- Drain plug in the bottom closure of a valve, opened from below with a screwdriver before service; 50,000 a year.
- Datum: the face in the closure on which it seats; depths upwards into the closure.
- Hole: a lead-in for the O-ring, from 7.2 mm at the datum to 6.6 mm at 0.4 mm, 6.6 mm smooth bore to 2 mm, then M6 x 1 right through to 8.5 mm, where the water is.
- Below the datum the closure has a recess 2.5 mm deep and 24 mm wide. Nothing may stand out of it.
- A 4 x 1.5 mm O-ring is to be used.
- Load: 25 bar, 37.5 bar at proof, on the 6.6 mm bore: 128 N at most.
- Water and glycol, -20 to 120 °C. The closure is brass.

The seal has to survive being opened and closed, so it should not depend on how hard someone tightens the screw. The O-ring therefore seals radially in the smooth bore, and the head only has to seat.

The screw is turned from C360 brass bar. Behind the thread a groove 2 mm wide and 4.2 mm in diameter serves as thread relief and O-ring seat at once. It leaves 1.2 mm for the 1.5 mm cord, a squeeze of 20%. This is also the weakest section: 128 N on 13.9 mm² is 9 MPa, to which tightening adds.

The shank is 8.5 mm long and ends level with the hole. The head is 9 mm wide and 2.3 mm high, which keeps it 0.2 mm inside the recess. Its screwdriver slot is 1.2 mm wide and 1.2 mm deep, so 1.1 mm of solid head remains over the groove.

The model, in FreeCAD:

```python
"""Centre screw."""

import FreeCAD as App
import Part
from FreeCAD import Vector

SCREW_M = (6, 1)
LEAD_IN = 0.7
SEAL_W = 2
SEAL_DEPTH = 1.2
SEAL_STEP = 0.6
SCREW_L, SCREW_HEAD, SCREW_SLOT = 8.5, (9, 2.3), (1.2, 1.2)


def section(outline):
    """The half section of a turned shape, in the XZ plane."""
    points = [Vector(d / 2, 0, z) for d, z in outline]
    return Part.Face(Part.makePolygon(points + points[:1]))


def turn(outline):
    """A solid of revolution about Z; its ends are flat."""
    ends = [(0, z) for d, z in (outline[-1], outline[0]) if d]
    return section(outline + ends).revolve(Vector(0, 0, 0), Vector(0, 0, 1), 360)


def groove(mouth, root, z, width):
    """The ring to cut for a groove."""
    ring = section([(mouth, z), (root, z), (root, z + width), (mouth, z + width)])
    return ring.revolve(Vector(0, 0, 0), Vector(0, 0, 1), 360)


def tip(thread, z, way):
    """The chamfered start of an outside thread; way leads along it."""
    return [(thread[0] - 2 * LEAD_IN, z), (thread[0], z + way * LEAD_IN)]


def seal_bore(thread):
    return thread[0] + SEAL_STEP


def seal_groove(thread, z):
    """The relief behind a plug's thread, which also carries its O-ring."""
    return thread[0], seal_bore(thread) - 2 * SEAL_DEPTH, z, SEAL_W


SCREW = [*tip(SCREW_M, SCREW_L, -1), (SCREW_M[0], 0), (SCREW_HEAD[0], 0), (SCREW_HEAD[0], -SCREW_HEAD[1])]

screw = turn(SCREW)
screw = screw.cut(groove(*seal_groove(SCREW_M, 0)))

slot_l = SCREW_HEAD[0] + 1
slot = Part.makeBox(slot_l, *SCREW_SLOT, Vector(-slot_l / 2, -SCREW_SLOT[0] / 2, -SCREW_HEAD[1]))
screw = screw.cut(slot).removeSplitter()

result = screw
Part.show(result)
```
